A 101.6 mm stainless pipe runs level beside a row of posts in a gas purifier. It needs something to lie on at each post.

- The post is a 50 mm square tube in 304 stainless. The pipe just touches its face, so the pipe's axis is 50.8 mm out from it.
- The pipe's underside is 149 mm above the floor.
- As a line that joins it heats up, the pipe moves 3 mm straight away from the post, and back again. It must be free to do so and must stay supported.
- Allow 1 kN downward at the pipe's axis for the pipe and its share of the valves.
- The room is dry and indoors.
- There are three posts in a machine, so 60 supports a year.

Because the pipe has to slide, I give it a flat shelf and no clamp: a piece of 50 x 50 x 4 mm square tube, welded by one end to the post. The tube is as wide as the post. It is 304 like the post, so the two weld together and need no paint that the pipe would rub off.

The pipe's far side lies 101.6 mm from the post and moves out to 104.6 mm. A length of 110 mm keeps 5.4 mm of shelf beyond it.

With the pipe moved out, 1 kN acts 53.8 mm from the post: 54 N·m / 9.8 cm³ = 5.5 MPa at the root. Strength therefore doesn't decide the section.

Both ends are sawn square, and there is nothing to drill. The saw gives it its whole shape.

The part in build123d (millimetres):

```python
"""Header rest. The pipe slides 3 mm on it as a line that joins the pipe heats up.

The top face, on which the pipe lies, is on z = 0; the length runs along y, with the origin halfway between the ends.
"""

from build123d import *

POST_WALL = 4
STAND = 50
REST_L = 110
CUT = Mode.SUBTRACT


def rod(d, z0, z1, *spots, mode=Mode.ADD):
    with Locations(*spots or [(0, 0)]), Locations((0, 0, (z0 + z1) / 2)):
        Cylinder(d / 2, abs(z1 - z0), mode=mode)


def bore(d, z0, z1, *spots):
    rod(d, z0, z1, *spots, mode=CUT)


def drill(holes, z0, z1):
    """holes: (diameter, places) for each size."""
    for d, spots in holes:
        if spots:
            bore(d, z0, z1, *spots)


def hollow(w, depth, wall, plane):
    """A hollow section whose outer face lies on z = 0."""
    with BuildSketch(plane) as face, Locations((0, -depth / 2)):
        RectangleRounded(w, depth, 1.5 * wall)
        RectangleRounded(w - 2 * wall, depth - 2 * wall, 0.5 * wall, mode=CUT)
    return face.sketch


w = STAND
depth = STAND
length = REST_L
holes = ()
wall = POST_WALL

with BuildPart() as p:
    extrude(hollow(w, depth, wall, Plane.XZ), length / 2, both=True)
    drill(holes, -wall - 2, 0)

result = p.part
```
